This fixed section of a sprayer's hood covers the spray tank. 100 a year.

Datum: the ground at the machine's centre; y runs rearward.
- It meets other sections at y −480 and 145, with 3 mm gaps. Their outline: walls at x ±623, a crease at z 706, 40-degree slopes, a deck at z 820.
- Steel wings at z 561 carry it. M6 bolts come from below at x ±605, y −400 and 60.
- The tank's neck, 512 across, ends at z 805, x 0, y −120. Its 455 mm lid must be reachable, and spills must run off outside.
- Antennas of 0.4 kg stand on M8 bolts at x ±440, y 85. Their leads go inside.
- Hinges are riveted along both deck edges, and latches on the walls near the front edge.
- Module bolts at x ±608, y −172, z 632 must be reachable through 86 mm openings.
- Rain, branches.

The outline is the same along the whole length, so one sheet with four bends makes it: 1.5 mm DC01, laser-cut with all its holes, then folded and powder coated. It is 622 long, which leaves half of each gap.

Four tabs, 50 wide, fold inward at the foot of the walls and lie on the wings. Their 8.7 mm holes take M6 clinch nuts, so the bolts from below need no second spanner.

The filler hole is 470 across. That leaves 7.5 mm round the lid, and the deck overlaps the neck by 21. The 13.5 mm between deck and neck is room for a foam ring, so a spill can't run down round the neck. The ring alone would still let it into the hood: the deck is level, and the open gaps to the next sections are only 28.5 mm behind the hole and 123.5 mm ahead of it, while the slopes begin 251 mm to each side. On the slopes the module openings, the slots and the lead holes lie in its way. At the foot the walls end 3.5 mm above the wings, and the frame's rails, which stand 1.6 mm outside the walls and reach up to z 580, lead what runs down in under them. So four EPDM rubber strips, 10 × 10, are glued on after coating. One crosses the deck at y −400. One crosses it at y 106, between antennas and hinges, and bends round the back of the hole. One on each slope starts 110 mm up from the crease at y 70 and falls to 60 mm at y −240. It passes above the lead hole, the slot and the module opening, and sheds the spill ahead of them. Sealant under the antennas' feet keeps their bolt holes dry. The spill can still follow an antenna's lead over the strip and down to its hole, so sealant closes the hole round the lead too. Once the cover is bolted down, a bead of sealant closes the 1.6 mm gap between each wall and its rail, along the whole cover, and turns out across the rail at both ends, so that the spill runs off over the rail. The bead has to be cut before the cover can come off.

Each antenna has a 9 mm hole for its bolt and a 10 mm one in the slope for its lead. Each slope also has a 20 × 8 slot. The module openings are cut across wall and slope. Rivet holes for hinges and latches are 4.2 mm.

CAD program (CadQuery, mm):

```python
"""Tank cover. Its foam ring and rubber strips are glued on after coating."""

from math import cos, radians, sin, tan
import cadquery as cq

HOOD_T = 1.52
BEND_R = 2
RAIL_TOP = 580
CAP_H = 19.05
WING_Z = RAIL_TOP - CAP_H
HOOD_X = 623
DECK_Z = 820
CREASE_Z = 706
SLOPE = 40
SLOPE_RUN = (DECK_Z - CREASE_Z) / tan(radians(SLOPE))
DECK_X = HOOD_X - SLOPE_RUN
SEAMS, SEAM_GAP = (-480, 145), 3
WINDOW_Y, WINDOW_W, WINDOW_DOWN, WINDOW_UP, WINDOW_R = -172, 86, 109, 38, 16
FILLER_Y, FILLER_D = -120, 470
HINGE_X = ((-440, 0, 440), (-440, -170, 170, 440))
HINGE_RIVETS = (34, 18)
LATCH_Z = 598
LATCH_BACK = 13
LATCH_HOLES = (-57, -7)
ANTENNA = (440, 85)
LEAD_HOLE = (3, 79)
SPARE_HOLE = (45, 52)
TAB_Y = (-400, 60)
TAB_X = 605
TAB_W, TAB_L = 50, 27
CLEARANCE_M8 = 9
CLINCH_M6 = 8.7
RIVET_HOLE = 4.2

START, END = SEAMS[0] + SEAM_GAP / 2, SEAMS[1] - SEAM_GAP / 2
SETBACK = BEND_R + HOOD_T  # from a square bend's outside corner to where its radius begins
LOW = WING_Z + SETBACK

DECK = cq.Plane.named("XY", origin=(0, 0, DECK_Z))
WING = cq.Plane.named("XY", origin=(0, 0, WING_Z))
LEAN, RISE = sin(radians(SLOPE)), cos(radians(SLOPE))
WALL = {side: cq.Plane((side * HOOD_X, 0, CREASE_Z), (0, side, 0), (side, 0, 0)) for side in (1, -1)}
SIDE_SLOPE = {side: cq.Plane((side * HOOD_X, 0, CREASE_Z), (0, side, 0), (side * LEAN, 0, RISE)) for side in (1, -1)}


def holes(d, spots, plane, depth=3):
    """Cutters for holes at spots of the plane, reaching depth to both sides of it."""
    return cq.Workplane(plane).pushPoints(spots).circle(d / 2).extrude(depth, both=True)


def hood(inset, r):
    """The hood as a full block, its faces moved in by inset and its bends rounded by r."""
    x = HOOD_X - inset
    crease = CREASE_Z - inset * tan(radians((90 - SLOPE) / 2))
    deck_x = DECK_X - inset * tan(radians(SLOPE / 2))
    deck = DECK_Z - inset
    return (
        cq.Workplane("XZ", origin=(0, START, 0))
        .polyline([(x, LOW), (x, crease), (deck_x, deck), (-deck_x, deck), (-x, crease), (-x, LOW)])
        .close()
        .extrude(START - END)
        .edges("|Y and (not <Z)")
        .fillet(r)
    )


def tab(side, y):
    """A tab, bent inwards from the wall, that is bolted to the wing."""
    bend_x = HOOD_X - SETBACK
    outer, inner = SETBACK * cos(radians(45)), BEND_R * cos(radians(45))
    return (
        cq.Workplane("XZ", origin=(0, y, 0))
        .moveTo(side * HOOD_X, LOW)
        .threePointArc((side * (bend_x + outer), LOW - outer), (side * bend_x, WING_Z))
        .lineTo(side * (bend_x - TAB_L), WING_Z)
        .lineTo(side * (bend_x - TAB_L), WING_Z + HOOD_T)
        .lineTo(side * bend_x, WING_Z + HOOD_T)
        .threePointArc((side * (bend_x + inner), LOW - inner), (side * (bend_x + BEND_R), LOW))
        .close()
        .extrude(TAB_W / 2, both=True)
    )


def opening(plane, x, low, high):
    """Cutter for one facet of a window, between low and high on the plane."""
    outline = cq.Sketch().rect(WINDOW_W, high - low).vertices().fillet(WINDOW_R)
    return cq.Workplane(plane).center(x, (low + high) / 2).placeSketch(outline).extrude(4, both=True)


def hinge_rivets(seam, leaf):
    """leaf: -1 ahead of the seam, 1 behind it."""
    return [(x + side * HINGE_RIVETS[0], SEAMS[seam] + leaf * HINGE_RIVETS[1]) for x in HINGE_X[seam] for side in (-1, 1)]


cover = hood(0, BEND_R + HOOD_T).cut(hood(HOOD_T, BEND_R))

for side in (1, -1):
    for y in TAB_Y:
        cover = cover.union(tab(side, y))

    # a window through wall and slope
    cover = cover.cut(opening(WALL[side], side * WINDOW_Y, -WINDOW_DOWN, 30))
    cover = cover.cut(opening(SIDE_SLOPE[side], side * WINDOW_Y, -30, WINDOW_UP))

    latch_spots = [(side * (SEAMS[0] + LATCH_BACK - x), LATCH_Z - CREASE_Z) for x in LATCH_HOLES]
    cover = cover.cut(holes(RIVET_HOLE, latch_spots, WALL[side]))
    cover = cover.cut(holes(CLINCH_M6, [(side * TAB_X, y) for y in TAB_Y], WING))

cover = cover.cut(holes(RIVET_HOLE, hinge_rivets(0, 1) + hinge_rivets(1, -1), DECK))
cover = cover.cut(holes(FILLER_D, [(0, FILLER_Y)], DECK, 30))

for side in (1, -1):
    cover = cover.cut(holes(CLEARANCE_M8, [(side * ANTENNA[0], ANTENNA[1])], DECK))
    cover = cover.cut(holes(10, [(side * LEAD_HOLE[0], LEAD_HOLE[1])], SIDE_SLOPE[side]))
    cover = cover.cut(
        cq.Workplane(SIDE_SLOPE[side])
        .center(side * SPARE_HOLE[0], SPARE_HOLE[1])
        .slot2D(20, 8, 90)
        .extrude(3, both=True)
    )

result = cover
```
